- Four of these carry a plasma cleaner's vacuum chamber on two bearers in the cabinet.
- Datum: the outer face of the chamber's side wall, which is 316L, 5 thick and upright here.
- The bearer's flat top begins 8 out from the wall. It has an M6 thread 17 out, and the screw is driven from above.
- Along each side wall the two threads are 170 apart.
- The chamber goes in from the front, through an opening that leaves 35 beside each wall.
- Chamber and door weigh about 27 kg, an estimate. In the worst case one corner takes it all: 27 x 9.81 = 265 N.
- The wall may reach 60 C.
- 800 a year.

A flat tab is enough, because the bearer lies close under it. It is laser cut from 5 thick 316L and TIG welded to the wall. The same steel in the same thickness as the wall heats evenly in the weld and needs no paint.

- **Reach:** 26 from the wall. That puts 5.7 of metal outside the screw hole and still leaves 9 to the edge of the opening as the chamber slides in.
- **Width:** 40. Taking the whole 265 N at the screw, 17 from the weld, the root sees 265 x 17 / (40 x 5² / 6) = 27 MPa, far below the steel's yield.
- **Hole:** 6.6 for the M6 screw, 17 out. A 10 wide screw head there stays 12 clear of the wall, so a key fits.
- **Corners:** the two outer ones are rounded by 5, since they pass the opening's edge and people's hands.

CAD program (FreeCAD, mm):

```python
"""Chamber lug."""

import FreeCAD as App
import Part
from FreeCAD import Vector

CLEAR = {3: 3.4, 4: 4.5, 5: 5.5, 6: 6.6, 8: 9, 10: 11}
CH_SIZE = 200
CH_WALL = 5
CH_OUT = CH_SIZE + 2 * CH_WALL
LUG_W = 26
LUG_L = 40
LUG_BOLT = 122


def disc(d, z0, z1, spots):
    """Cylinders or round holes from z0 to z1."""
    return Part.makeCompound(
        [Part.makeCylinder(d / 2, z1 - z0, Vector(x, y, z0)) for x, y in spots]
    )


lug = Part.makeBox(LUG_W, LUG_L, CH_WALL, Vector(0, -LUG_L / 2, 0))
corners = [
    e
    for e in lug.Edges
    if e.CenterOfMass.x > LUG_W - 0.01 and abs(e.CenterOfMass.y) > LUG_L / 2 - 0.01
]
lug = lug.makeFillet(5, corners)
lug = lug.cut(disc(CLEAR[6], 0, CH_WALL, [(LUG_BOLT - CH_OUT / 2, 0)]))

result = lug
Part.show(result)
```
